- One of two runners on which an 85 kg battery slides into a driverless vehicle and out again for exchange, pulled by hand.
- Lengths count from the edge of the bay floor at the hatch. The floor is 6 mm steel and may be drilled and tapped under the runner.
- The battery's steel foot is 280 mm wide and 4 mm thick. When parked it lies from 227 to 907 mm.
- The runners' centre lines are 240 mm apart. A floor opening ends 35 mm inboard of each line; a side guide starts 42 mm outboard.
- At 907 mm, hooks stand on the floor. Their undersides are 15 mm up, and the foot must slip beneath them.
- An M6 screw at 242 mm, on the centre line, ties the foot down to the floor.
- Damp and gritty; grease would hold the grit.
- 6 a year.

The runner has to slide dry, so it is acetal. At a friction of about 0.25 the battery moves with 85 x 9.81 x 0.25 = 210 N, which one person can pull.

It is milled from 10 mm sheet: a laser can't sink the blind counterbores, and acetal gives off formaldehyde under it. With the 4 mm foot on top that makes 14, leaving 1 mm under the hooks. A width of 40 puts its outer edge flush with the foot's and stays clear of floor opening and guide. At 900 long it starts 7 mm inside the floor's edge and ends where the parked foot ends.

Three M5 button screws hold it, 40, 450 and 860 from the hatch end. Their heads are 2.75 high and lie in counterbores 4 deep, so the foot can't catch them, and 6 mm of acetal stays under each. A plain 6.6 hole at 235 passes the battery's own screw. The corners are rounded to 5.

The part in CadQuery (millimetres):

```python
"""Battery rail. The battery slides on two of these to the hatch, and out onto a lifting table. Origin at the hatch's end."""

import cadquery as cq

FLOOR = 236
BATTERY_RAIL = (900, 40, 10)
RAIL_FROM = -590
RAIL_SCREW_U = (40, 450, 860)
RAIL_SINK = (12, 4)
BATTERY_AT = (-30, 300, FLOOR + BATTERY_RAIL[2])
BATTERY_PITCH = (650, 240)
CLEAR = {3: 3.4, 4: 4.5, 5: 5.5, 6: 6.6, 8: 9, 10: 11, 12: 13.5, 16: 17.5, 20: 22}

BATTERY_THREAD_X = BATTERY_AT[0] - BATTERY_PITCH[0] / 2

length, width, thickness = BATTERY_RAIL
rail = (
    cq.Workplane("XY")
    .box(length, width, thickness, centered=(False, True, False))
    .edges("|Z")
    .fillet(5)
    .faces(">Z")
    .workplane(origin=(0, 0, thickness))
    .pushPoints([(u, 0) for u in RAIL_SCREW_U])
    .cboreHole(CLEAR[5], *RAIL_SINK)
    .faces(">Z")
    .workplane(origin=(0, 0, thickness))
    .pushPoints([(BATTERY_THREAD_X - RAIL_FROM, 0)])
    .hole(CLEAR[6])
)

result = rail
```
